Between shoulder and elbow of a six-axis robot arm, this link holds two gear reducers whose parallel axes lie 614 mm apart and whose flanges meet it in one plane, from the same side. The shoulder reducer has a 156 mm spigot, 20 mm long, and twelve M8 threads on a 170 mm circle at 22.5° steps, with the gap toward the elbow; the elbow reducer has a 113 mm spigot, 18 mm long, and twelve M5 clearance holes on a 123 mm circle. Peak torques are 1,500 N m about the shoulder and 610 N m about the elbow, and each swing of the base twists the link to and fro with up to 840 N m; a conduit clamp sits on the outer face, 286 mm up and 46 mm back from the shoulder, with four M6 screws 60 x 44 mm apart, both reducers are greased from outside, coolant splashes it, and 40 are needed a year.

Alternating twist on a hollow shape calls for a tough casting: ductile iron, sand-cast over three cores, one for the shank and one for each reducer's seat. The shank is a closed box about 108 x 64 mm with walls of 6 to 8 mm, except under the conduit clamp, where milling its pad leaves 4 mm. With about 5,300 mm² inside the walls' middle line, the twist shears this thinnest wall by 840,000 / (2 x 5,300 x 4) = 20 MPa, which ductile iron bears easily. Two windows in its outer face hold the core and let the sand out. The section is open there, so these places need a strain test.

Both seats are bored and faced from the same side, which keeps the axes parallel. They are 22 and 20 mm deep, 2 mm more than the spigots, so that the flanges seat first.

The M8 screws enter from outside, through counterbores. Three, close to the rounded edge and a window, lie 17 mm deeper to give their heads whole seats. The elbow's M5 screws go into threads in the casting. Low bosses inside lengthen the clamp's M6 threads, and an M10 grease plug opens into each gear room.

CAD program (CadQuery, mm):

```python
"""Lower arm. The origin lies on the shoulder's axis, 100 mm from the flanges' plane on the reducers' side; z points up to the elbow, -y to the outer face and -x back."""

import math
import cadquery as cq

LEAD_IN = 0.6
LOWER_ARM = 614
SHOULDER_BODY, SHOULDER_CIRCLE = 156, 170
ELBOW_BODY, ELBOW_CIRCLE = 113, 123
STOCK = 3  # what the castings carry on their milled faces
ARM_FACE, ARM_PARTING, HUB_BOSS, HUB_BOSS_Y, CLAMP_Y = -100, -107, 112, -172, -162
ARM_ROWS = [(z, x0, x1, y, ARM_FACE + (-1 if 100 < z < 500 else STOCK), (6, n), ARM_PARTING) for z, x0, x1, y, n in (
    (-97, -97, 97, -153, 6), (8, -97, 96, -153, 6), (45, -99, 82, -156, 5), (90, -102, 48, -161, 4.5), (145, -103, 18, -165, 4.5), (205, -100, 8, -165, 5),
    (380, -97, 8, -165, 5), (450, -91, 20, -164, 4.5), (520, -78, 49, -159, 4.5), (570, -70, 65, -153, 5), (606, -69, 69, -150, 5), (683, -69, 69, -150, 5))]
ARM_ROOM = [(z, x0, x1, y, ARM_FACE - 7, (5, 4), ARM_PARTING - 8) for z, x0, x1, y in (
    (96, -94, 36, -153), (145, -95, 10, -158), (205, -92, 0, -158), (380, -89, 0, -158), (450, -83, 12, -157), (500, -74, 32, -153), (536, -66, 44, -149))]
CRESCENT = [(-66, 30, 5), (-30, 66, 50), (40, 62, 4), (20, 112, 30), (-20, 136, 40), (-86, 120, 26)]
EYE = [(-54, 468, 27), (2, 456, 27), (28, 550, 27), (-28, 562, 27)]
CLAMP_AT, LUG_AT, PLUG_AT = (-46, 286), (-84, 564), (0, 640)
CLAMP_SCREWS = [(CLAMP_AT[0] + u, CLAMP_AT[1] + v) for u in (-30, 30) for v in (-22, 22)]
CLAMP_BOSS, CLAMP_THREAD = 13, 9  # low bosses inside the wall for the clamp's screws
ELBOW = (0, LOWER_ARM)
CASE_SCREW_Y = -162
CASE_SCREWS = [(SHOULDER_CIRCLE / 2 * math.cos(t), SHOULDER_CIRCLE / 2 * math.sin(t)) for t in (math.radians(33.75 - 22.5 * k) for k in range(12))]
CASE_SINK, DEEP_SINK = 19, 36  # three heads at the ends of the ring, by the arm's rounded edge and its window, lie deeper, on whole seats


def slip(d):
    """The H7 seat that a bought unit's spigot slides into."""
    return d + 0.03


def outline(plane, corners):
    """A closed wire on the named plane from its corners (u, v[, radius])."""
    wire = cq.Workplane(plane)
    points = [cq.Vector(c[0], c[1], 0) for c in corners]
    for k, corner in enumerate(corners):
        here, r = points[k], corner[2] if len(corner) > 2 else 0
        start = end = here
        if r:
            back, on = (points[k - 1] - here).normalized(), (points[(k + 1) % len(points)] - here).normalized()
            half = back.getAngle(on) / 2
            leg = r / math.tan(half)
            start, end = here + back * leg, here + on * leg
            middle = here + (back + on).normalized() * (r / math.sin(half) - r)
        wire = wire.lineTo(start.x, start.y) if k else wire.moveTo(start.x, start.y)
        if r:
            wire = wire.threePointArc(middle, end)
    return wire.close()


def turned(profile, z=0):
    """A profile of (radius, y[, corner radius]) revolved about the y axis, at height z."""
    return outline("XY", profile).revolve(360, (0, 0, 0), (0, 1, 0)).translate((0, 0, z))


def rod(d, start, end, points=((0, 0),)):
    """Cylinders along y from start to end."""
    return cq.Workplane("XZ", origin=(0, start, 0)).pushPoints(list(points)).circle(d / 2).extrude(start - end)


def seat(d, depth, z):
    """A finished bore with a flat floor and a lead-in."""
    r = d / 2
    return turned([(0, ARM_FACE), (r + LEAD_IN, ARM_FACE), (r, ARM_FACE - LEAD_IN), (r, ARM_FACE - depth), (0, ARM_FACE - depth)], z)


def zero_mark(x, z, way):
    """One of the two dimples that stand in line across a joint at its zero; they tell the motor's turn, and its encoder the rest"""
    r, depth = 1.5, 2
    tip = depth + r * math.tan(math.radians(90 - 118 / 2))
    return (
        cq.Workplane("XY", origin=(x, ARM_PARTING, z))
        .polyline([(0, 0), (0, r), (way * depth, r), (way * tip, 0)])
        .close()
        .revolve(360, (0, 0, 0), (1, 0, 0))
    )


def section(z, x0, x1, y0, y1, n, mid, slope):
    """The outline across Z at z: x0 to x1 wide at y = mid, y0 to y1 deep. n: 2 an ellipse, 3 full, 6 nearly square; (above, below) mid. Both halves lean in from mid by slope, the draft."""
    x, half, edges = (x0 + x1) / 2, (x1 - x0) / 2, []
    for high, power in zip((y1 - mid, y0 - mid), n):
        lean = min(slope * abs(high), 0.6 * half)
        fine = []
        for k in range(401):
            t = k * math.pi / 400
            rise = abs(math.sin(t)) ** (2 / power) if 0 < k < 400 else 0
            across = math.copysign(abs(math.cos(t)) ** (2 / power), math.cos(t))
            fine.append(cq.Vector(x + (half - lean * rise) * across, mid + high * rise, z))
        run = [0]
        for a, b in zip(fine, fine[1:]):
            run.append(run[-1] + (b - a).Length)
        points = [fine[0]]
        for k in range(1, 12):
            s = run[-1] * k / 12
            i = max(j for j, length in enumerate(run) if length <= s)
            points.append(fine[i] + (fine[i + 1] - fine[i]) * ((s - run[i]) / (run[i + 1] - run[i])))
        points.append(fine[-1])
        ways = [cq.Vector(-lean, way * high, 0).normalized() * (run[-1] / 12) for way in (1, -1)]
        edges.append(cq.Edge.makeSpline(points, tangents=ways, parameters=list(range(13)), scale=False))
    return cq.Wire.assembleEdges(edges)


def rounded(s, depth):
    """Rows that close the end s over depth with a barrel, which narrows at its tip, for draft."""
    z, x0, x1, y0, y1, n, mid = s
    x, out = (x0 + x1) / 2, []
    for f in (0.12, 0.2, 0.3, 0.4, 0.5, 0.6, 0.7, 0.8, 0.87, 0.93, 0.97, 0.99, 1):
        fy = 1 - (1 - f) ** 4 * 1.3
        out.append((z + depth * (1 - math.sqrt(1 - f * f)), x + (x0 - x) * f, x + (x1 - x) * f, mid + (y0 - mid) * fy, mid + (y1 - mid) * fy, n, mid))
    return out


def even(rows):
    """Rows at even steps, on curves that pass through the given ones and never overshoot them: a loft through uneven sections bulges."""
    flat = [(*r[:5], *r[5], r[6]) for r in rows]
    steps = [math.hypot(b[0] - a[0], max(abs(v - u) for u, v in zip(a[1:5], b[1:5]))) for a, b in zip(flat, flat[1:])]
    rates = [[(v - u) / h for u, v in zip(a, b)] for a, b, h in zip(flat, flat[1:], steps)]
    slopes = [rates[0], *([2 * p * q / (p + q) if p * q > 0 else 0 for p, q in zip(a, b)] for a, b in zip(rates, rates[1:])), rates[-1]]
    out, count = [], min(max(round(sum(steps) / 15), 20), 40)
    for i in range(count):
        s, k = i * sum(steps) / (count - 1), 0
        while k < len(steps) - 1 and s > steps[k]:
            s, k = s - steps[k], k + 1
        t, h = s / steps[k], steps[k]
        r = [(1 + 2 * t) * (1 - t) ** 2 * a + t * (1 - t) ** 2 * h * p + t * t * (3 - 2 * t) * b + t * t * (t - 1) * h * q
             for a, b, p, q in zip(flat[k], flat[k + 1], slopes[k], slopes[k + 1])]
        out.append((*r[:5], (r[5], r[6]), r[7]))
    return out


def body(rows, draft=1.5):
    """A smooth solid along Z through rows (z, x0, x1, y0, y1, n, mid)."""
    rows = even(rows)
    near = [(rows[max(k - 1, 0)], rows[min(k + 1, len(rows) - 1)]) for k in range(len(rows))]
    steep = [min(math.hypot(1, max(abs(b[1] - a[1]), abs(b[2] - a[2])) / (b[0] - a[0])), 4) for a, b in near]
    wires = [section(*r, math.tan(math.radians(draft)) * s) for r, s in zip(rows, steep)]
    return cq.Workplane(obj=cq.Solid.makeLoft(wires))


# the casting
hub = turned([(0, HUB_BOSS_Y), (HUB_BOSS / 2 - 2, HUB_BOSS_Y + 2, 8), (HUB_BOSS / 2 + 2, -128), (0, -128)])
lug_outline = [(-58, 537, 2), (-58, 590, 2), (LUG_AT[0] - 20, 582, 12), (LUG_AT[0] - 20, 546, 12)]
lug = (
    outline("XZ", lug_outline).extrude(ARM_PARTING - (ARM_FACE - 15), taper=3)
    .union(outline("XZ", lug_outline).extrude(ARM_PARTING - ARM_FACE, taper=3))
    .translate((0, ARM_PARTING, 0))
)
arm = (
    body(rounded(ARM_ROWS[0], 97) + ARM_ROWS[1:-1] + rounded(ARM_ROWS[-1], -69)[::-1])
    .union(hub)
    .union(lug)
)

# the room inside, with its windows
room = body(ARM_ROOM).cut(rod(CLAMP_BOSS, CLAMP_Y, CLAMP_Y + CLAMP_THREAD, CLAMP_SCREWS))
for window in (CRESCENT, EYE):
    room = room.union(outline("XZ", window).extrude(190 - 132).translate((0, -132, 0)))
arm = arm.cut(room)

# The seats of the shoulder's and the elbow's reducers, as cast.
shoulder, elbow, top = SHOULDER_BODY / 2 - STOCK, ELBOW_BODY / 2 - STOCK, ARM_FACE + 10
arm = arm.cut(turned([(0, top), (shoulder, top), (shoulder - 1, ARM_FACE - 24, 2), (40, ARM_FACE - 24, 4), (38, HUB_BOSS_Y + 22, 6), (0, HUB_BOSS_Y + 22)]))
arm = arm.cut(turned([(0, top), (elbow, top), (elbow - 1, ARM_FACE - 23, 2), (0, ARM_FACE - 23)], LOWER_ARM))

# the reducers' side
arm = (
    arm.cut(rod(214, ARM_FACE + 7, ARM_FACE))
    .cut(rod(150, ARM_FACE + STOCK + 1, ARM_FACE, [ELBOW]))
    # drain holes, by which the casting is screwed down for milling
    .cut(rod(6.6, ARM_FACE + STOCK, ARM_FACE + STOCK - 16, [(-60, 116), (-22, 118), (-32, 488), (-4, 492)]))
    .cut(seat(slip(SHOULDER_BODY), 22, 0))
    .cut(seat(slip(ELBOW_BODY), 20, LOWER_ARM))
    .cut(rod(16, ARM_FACE + STOCK, ARM_FACE + STOCK - 20, [LUG_AT]))
)

# elbow screws, M5
core, end = 4.2 / 2, 14 + 2.5 * 0.8
tap = (
    cq.Workplane("XZ")
    .polyline([(0, 0), (2.5, 0), (2.5, 14), (core, 14), (core, end), (0, end + core * math.tan(math.radians(90 - 140 / 2)))])
    .close()
    .revolve(360, (0, 0, 0), (0, 1, 0))
    .val()
)
arm = arm.cut(
    cq.Workplane("XZ", origin=(0, ARM_FACE, LOWER_ARM))
    .polarArray(ELBOW_CIRCLE / 2, 15, 360, 12)
    .eachpoint(lambda loc: tap.moved(loc), useLocalCoordinates=True)
)

# shoulder screws, M8
for screws, sink in ((CASE_SCREWS[2:-1], CASE_SINK), (CASE_SCREWS[:2] + CASE_SCREWS[-1:], DEEP_SINK)):
    arm = arm.cut(rod(9, CASE_SCREW_Y, ARM_FACE, screws)).cut(rod(14, CASE_SCREW_Y, CASE_SCREW_Y + sink, screws))

# notches open the first two of them to the edge, where their counterbores would leave a skin
for x, z in CASE_SCREWS[:2]:
    arm = arm.cut(
        cq.Workplane("XZ", origin=(x + (30 - 7.5) / 2, CASE_SCREW_Y + DEEP_SINK, z))
        .rect(37.5, 15)
        .extrude(DEEP_SINK)
        .edges("|Y")
        .fillet(7)
    )

# the outer face
clamp_pad = cq.Workplane("XZ", origin=(CLAMP_AT[0], CLAMP_Y, CLAMP_AT[1])).rect(130, 76).extrude(5).edges("|Y").fillet(10)
arm = (
    arm.cut(clamp_pad)
    .cut(rod(6, CLAMP_Y, CLAMP_Y + CLAMP_THREAD + 1, CLAMP_SCREWS))
    .cut(rod(20, -152, -148, [PLUG_AT]))
    .cut(rod(10, -148, -120, [PLUG_AT]))
    .cut(rod(20, HUB_BOSS_Y - 1, HUB_BOSS_Y + 3))  # behind the conduit
    .cut(rod(10, HUB_BOSS_Y + 3, HUB_BOSS_Y + 23))
    .cut(zero_mark(ARM_ROWS[0][2], 0, -1))
    .cut(zero_mark(ARM_ROWS[-1][1], LOWER_ARM, 1))
)

result = arm
```
